- Pulls an enclosure door shut against its foam seal and keeps it there. Yearly need: 2,000.
- Datum: lock axis, seen from the front. The cam points up when unlocked and turns 90 degrees clockwise to point right.
- Drive: a 7 mm square, 3.8 mm long, with corners rounded 1 mm, on a 9.7 mm shoulder. A screw and washer clamp the cam from behind.
- Stops: two faces on the lock's housing, 7.55 mm left of the axis and 7.55 mm below it. They lie within 11 mm of the axis and overlap the cam's front 2.3 mm.
- Box frame: its rear face is level with the shoulder when the door is shut. It is flat from 18 mm right of the axis; the side wall is at 43 mm.
- The seal is squeezed 2 mm as the door closes, and must not turn the cam back.
- Unlocked, the cam swings out with the door past the opening's edge, 15 mm right of the axis. The swing itself takes 0.5 mm of that.

The cam is a flat steel arm with a ramp on its leading edge. The ramp is 5.5 mm wide at 25 degrees, so it draws the door in by 5.5 × tan 25° = 2.6 mm. That covers the whole 2 mm squeeze, and the cam catches the frame before the foam is touched. At the end of the turn the arm's flat face rests on the frame, where the seal's push has no turning effect.

- **Reach 28 mm.** The arm overlaps the flat of the frame by 10 mm.
- **Width 15 mm.** Its straight edges meet both stops with 0.05 mm to spare.
- **Ramp.** It starts 16 mm from the axis, clear of the stops. It ends 13 mm to the side, so it passes the opening's edge with about 1.5 mm left as the door swings.
- **Thickness 4 mm.** This is 0.2 mm more than the square's length, so the screw clamps the arm tight.

The outline and the 7.2 mm square hole are laser-cut in mild steel. The ramp is ground, and the part is tumbled and zinc plated.

The part in OpenSCAD (millimetres):

```openscad
// Lock cam.

$fn = 96;

SQUARE = 7;
LOCK_CAM = 4;
CAM_REACH = 28;
CAM_WIDTH = 15;
RAMP = 5.5;
RAMP_ANGLE = 25;
RAMP_Y = -CAM_WIDTH / 2 - RAMP;
RAMP_Z = LOCK_CAM - RAMP * tan(RAMP_ANGLE);
CORNER = 4;
eps = 0.01;

module rounded_square(size, r) {
    offset(r = r) square(size - 2 * r, center = true);
}

module arm() {
    linear_extrude(LOCK_CAM)
        hull() {
            circle(d = CAM_WIDTH);
            translate([CAM_REACH - CORNER, CAM_WIDTH / 2 - CORNER]) circle(CORNER);
            translate([CAM_REACH - 1, -CAM_WIDTH / 2]) square(1);
        }
}

// the ramp draws the door onto its gasket
module ramp() {
    translate([CAM_REACH - 12, 0, 0])
        rotate([90, 0, 90])
            linear_extrude(12)
                polygon([
                    [RAMP_Y, 0],
                    [RAMP_Y + RAMP + eps, 0],
                    [RAMP_Y + RAMP + eps, LOCK_CAM],
                    [RAMP_Y + RAMP, LOCK_CAM],
                    [RAMP_Y, RAMP_Z]
                ]);
}

difference() {
    union() {
        arm();
        ramp();
    }
    translate([0, 0, -eps])
        linear_extrude(LOCK_CAM + 2 * eps)
            rounded_square(SQUARE + 0.2, 1);
}
```
